Design the scrubbing element of a floor-cleaning pool robot. It sits in a carrier that swings about 18 degrees each way, some 35 times a minute, and that a spring presses down with 2.5 N.

Heights are from the pool floor. The carrier's channel is 256 x 15 mm with 2 mm corners, its roof is at 16.7 mm and its rim at 11.7 mm. Two posts, 6.6 mm across at the root, hang from the roof 123 mm to each side of the centre and end at 9.2 mm. A 9 mm washer is screwed under each. The element must loosen dirt without scratching tiles or liner, and stand chlorine, salt and sun. Dealers replace it, and new robots take 10,000 a year.

Bristles would need a separate backing and could mark a liner, so the whole element is one silicone pressing. Silicone stays soft in chlorine and sun.

The backing is 256.2 x 15.2 mm, 0.1 mm over the channel on each side, so it sits tight. It is 6 mm thick, which puts 1 mm below the rim. Its two 6.3 mm holes stretch over the posts, and a collar round each, 1.5 mm deep, brings the rubber level with the post's end for the washer to hold.

Sixty-two fingers in two rows reach the floor. Each is 10.7 mm long and tapers from 3.6 to 2.5 mm, which also frees it from the mould. The spring's 2.5 N gives each finger 0.04 N. With a modulus of 3 MPa a finger this size buckles at roughly 0.25 N, so they stand up and wipe with their tips. They are 7.5 mm apart along the brush, and the rows 8 mm apart.

The part in CadQuery (millimetres):

```python
"""Brush. Its fingers stand on the floor under 2.5 N of the spring."""

import math
import cadquery as cq

THIN = 2.5
SIDES = (1, -1)
BELLY_Z = 22
BRUSH_L = 260
BRUSH_W = 19
BRUSH_SCREW_X = 123
BRUSH_RISE = 2


def lean(height, draft):
    return height * math.tan(math.radians(draft))


def peg(length, d, draft):
    """A boss or pin that points down, is d across at its start and narrows by its draft."""
    return cq.Solid.makeCone(d / 2, d / 2 - lean(length, draft), length, cq.Vector(0, 0, 0), cq.Vector(0, 0, -1))


BRUSH_TOP = BELLY_Z - BRUSH_RISE - 0.8
BRUSH_BASE = BRUSH_TOP - 8.5
BRUSH_SEAT = BRUSH_TOP - 10

inset = 1.9
roof = BRUSH_TOP - THIN
screws = [(s * BRUSH_SCREW_X, 0) for s in SIDES]
base = cq.Workplane("XY", origin=(0, 0, BRUSH_BASE))

boss = peg(BRUSH_BASE - BRUSH_SEAT, 9.4, 3)
bosses = base.pushPoints(screws).eachpoint(lambda loc: boss.moved(loc), True)

holes = (
    cq.Workplane("XY", origin=(0, 0, BRUSH_SEAT))
    .pushPoints(screws)
    .circle(6.3 / 2)
    .extrude(BRUSH_TOP - BRUSH_SEAT)
)

finger = peg(BRUSH_BASE, 3.6, 3)
fingers = base.rarray(7.5, 8, 31, 2).eachpoint(lambda loc: finger.moved(loc), True)

result = (
    base.rect(BRUSH_L - 2 * inset, BRUSH_W - 2 * inset)
    .extrude(roof - BRUSH_BASE)
    .edges("|Z")
    .fillet(4 - inset)
    .union(bosses)
    .cut(holes)
    .union(fingers)
)
```
